- Closes one end of a belt-driven table axis and carries its end stop, home sensor and end plate.
- Datum: centre of the seat on the bed. x across, y toward the carriage, z up.
- Bed: M4 threads at x ±35, 7 mm in from the bed's end.
- End plate, on the outer side: M4 screws at x ±41, z 19.5.
- Stop, on the inner side: M4 stud at x 22, z 20. It takes up to 105 N along y.
- Sensor, on the inner side: M3 screws at x -28.5 and -20.5, z 24.25.
- Room: a fixed cover leaves 95 mm between its ribs and 34.5 mm of height. The belt's idler comes within 14.7 mm of the bed's end.
- Dusty, dry room.
- Two per machine, 600 a year; both ends should take the same piece.

Everything hangs on one small upright wall, so I mill it from 6061 plate in three set-ups and anodise it. It is 94 wide, 34 high and 14 mm thick. That leaves 0.5 mm to each cover rib and above, and 0.7 mm to the idler at its outermost.

Two long M4 screws go down through the full height, with their heads sunk 5 mm so that the cover passes over them. The stop's 105 N acts 20 mm up and tips the block about its edge, 7 mm from the screws: 105 × 20 / 7 = 300 N, or 150 N a screw, which M4 holds easily.

The threads for end plate and stop go right through. The sensor's two are blind, 7 mm deep. Turned half round, the same block serves the other end, where the sensor's holes stay empty.

The part in FreeCAD (millimetres):

```python
"""Y end block."""

import FreeCAD as App
import Part
from FreeCAD import Vector

Y_SEAT = 7
SHOULDER = 1
CARRIAGE_W = 23
CARRIAGE_T = 10
SENSOR_HOLES = [(-4, -0.75), (4, -0.75)]
END_HALF = 47
END_T = 14
END_H = 34
END_SCREW_U = 35
END_PLATE_SCREW = (41, 27.5)
Y_SENSOR_U = -24.5
Y_BUFFER = (22, 28)
DOWN = Vector(0, 0, -1)
FRONT = Vector(0, -1, 0)
SIDES = (-1, 1)
PITCH = {3: 0.5, 4: 0.7, 5: 0.8, 6: 1.0, 8: 1.25}
CORE = {3: 2.5, 4: 3.3, 5: 4.2, 6: 5.0, 8: 6.8}
CLEAR = {3: 3.4, 4: 4.5, 5: 5.5, 6: 6.6, 8: 9}
HEAD_ROOM = {3: 6.5, 4: 8, 5: 9.5, 6: 11}


def drilled(points, way, d, depth):
    return [Part.makeCylinder(d / 2, depth, p, way) for p in points]


def tapped(points, way, m, depth):
    return drilled(points, way, m, depth)


def blind(points, way, m, depth):
    return drilled(points, way, CORE[m], depth + 3 * PITCH[m]) + tapped(points, way, m, depth)


def counterbored(points, way, m, depth, sunk):
    return drilled(points, way, CLEAR[m], depth) + drilled(points, way, HEAD_ROOM[m], sunk)


def both_sides(half):
    """An outline from its right half, listed from the bottom up."""
    return [*half, *((-u, w) for u, w in reversed(half))]


CARRIAGE_TOP = CARRIAGE_W + CARRIAGE_T
BED_RIB = Y_SEAT + SHOULDER
END_HOLES = [*counterbored([Vector(i * END_SCREW_U, 0, END_H) for i in SIDES], DOWN, 4, END_H, 5),
             *tapped([Vector(u, END_T / 2, w - BED_RIB) for u, w in [*both_sides([END_PLATE_SCREW]), Y_BUFFER]], FRONT, 4, END_T),
             *blind([Vector(Y_SENSOR_U + u, END_T / 2, CARRIAGE_TOP + w - BED_RIB) for u, w in SENSOR_HOLES], FRONT, 3, 7)]

end = Part.makeBox(2 * END_HALF, END_T, END_H, Vector(-END_HALF, -END_T / 2, 0))
end = end.makeChamfer(1, [e for e in end.Edges if e.BoundBox.YLength > END_T / 2])
for hole in END_HOLES:
    end = end.cut(hole)

result = end.removeSplitter()
Part.show(result)
```
